Two of these gears pass a slow drive up the stand of a desk automaton, from a motor pinion to a crank wheel. One design must serve both places.

- Train, in order: pinion of 10 teeth, idler, idler, wheel of 30 teeth. All are module 0.8, 20° pressure angle, 4 mm wide and centred between the side plates.
- Centre distances: 12.28 from the pinion (profile shift 0.35), 16 between idlers, 20 to the wheel.
- Each turns on a fixed 3 mm steel pin between side plates 6 mm apart.
- About 30 rpm; tooth force up to 32 N when the motor stalls.
- Pinion and wheel are stainless steel. Greased once, indoors.
- 2,000 a year.

The spacing settles the teeth: 20 mm to a wheel of 30 at module 0.8 leaves 20 teeth, and two such gears mesh at 16 mm.

I choose free-cutting brass, turned, reamed and hobbed, then nickel-plated. It runs directly on the steel pin, so no separate bearing is needed. At stall the pin sees at most 2 x 32 = 64 N. Over 3 x 5.2 mm of bore that is about 4 MPa, which is light at 30 rpm with grease. Tooth bending is about 32 / (4 x 0.8 x 0.32) = 31 MPa, also low for brass.

The bore is 3.1 mm, free on the pin. A hub of 6.1 mm diameter stands 0.9 mm out of each face, so the gear is 5.8 mm long in its 6 mm gap. The hubs keep the teeth in line with their neighbours and off the side plates. The gear is the same from both sides and cannot be fitted the wrong way round.

CAD program (CadQuery, mm):

```python
"""Idler."""

import math
import cadquery as cq

LEAD_IN = 0.3
PLATE = 6  # gap between the side plates
HALF = PLATE / 2
STAND_MODULE, STAND_TEETH, STAND_GEAR_W = 0.8, (10, 20, 30), 4
IDLER_BORE = 3.1


def polar(length, angle):
    return length * math.cos(math.radians(angle)), length * math.sin(math.radians(angle))


def gear_face(module, teeth):
    """Involute teeth of 20 degrees, the first on +x."""
    pressure, pitch = math.radians(20), module * teeth / 2
    base, tip, root = pitch * math.cos(pressure), pitch + module, pitch - module * 1.25
    involute = lambda a: math.tan(a) - a
    thick = module * (math.pi / 2 - BACKLASH)
    half = lambda r: math.degrees(thick / 2 / pitch + involute(pressure) - involute(math.acos(min(base / r, 1))))
    middle = base + 0.4 * (tip - base)
    outline = cq.Workplane("XY").moveTo(*polar(root, -half(base)))
    for k in range(teeth):
        at, then = 360 * k / teeth, 360 * (k + 1) / teeth
        outline = (
            outline.lineTo(*polar(base, at - half(base)))
            .threePointArc(polar(middle, at - half(middle)), polar(tip, at - half(tip)))
            .threePointArc(polar(tip, at), polar(tip, at + half(tip)))
            .threePointArc(polar(middle, at + half(middle)), polar(base, at + half(base)))
            .lineTo(*polar(root, at + half(base)))
            .threePointArc(polar(root, (at + then) / 2), polar(root, then - half(base)))
        )
    return outline.close()


BACKLASH = 0.1  # of the module


def make_idler():
    hub = HALF - STAND_GEAR_W / 2 - 0.1
    hubs = cq.Workplane("XY", origin=(0, 0, -hub)).circle(IDLER_BORE / 2 + 1.5).extrude(STAND_GEAR_W + 2 * hub)
    return (
        gear_face(STAND_MODULE, STAND_TEETH[1])
        .extrude(STAND_GEAR_W)
        .union(hubs)
        .faces(">Z")
        .workplane(origin=(0, 0, 0))
        .hole(IDLER_BORE)
        .faces("<Z or >Z")
        .edges(cq.selectors.RadiusNthSelector(0))
        .chamfer(LEAD_IN)
    )


result = make_idler()
```
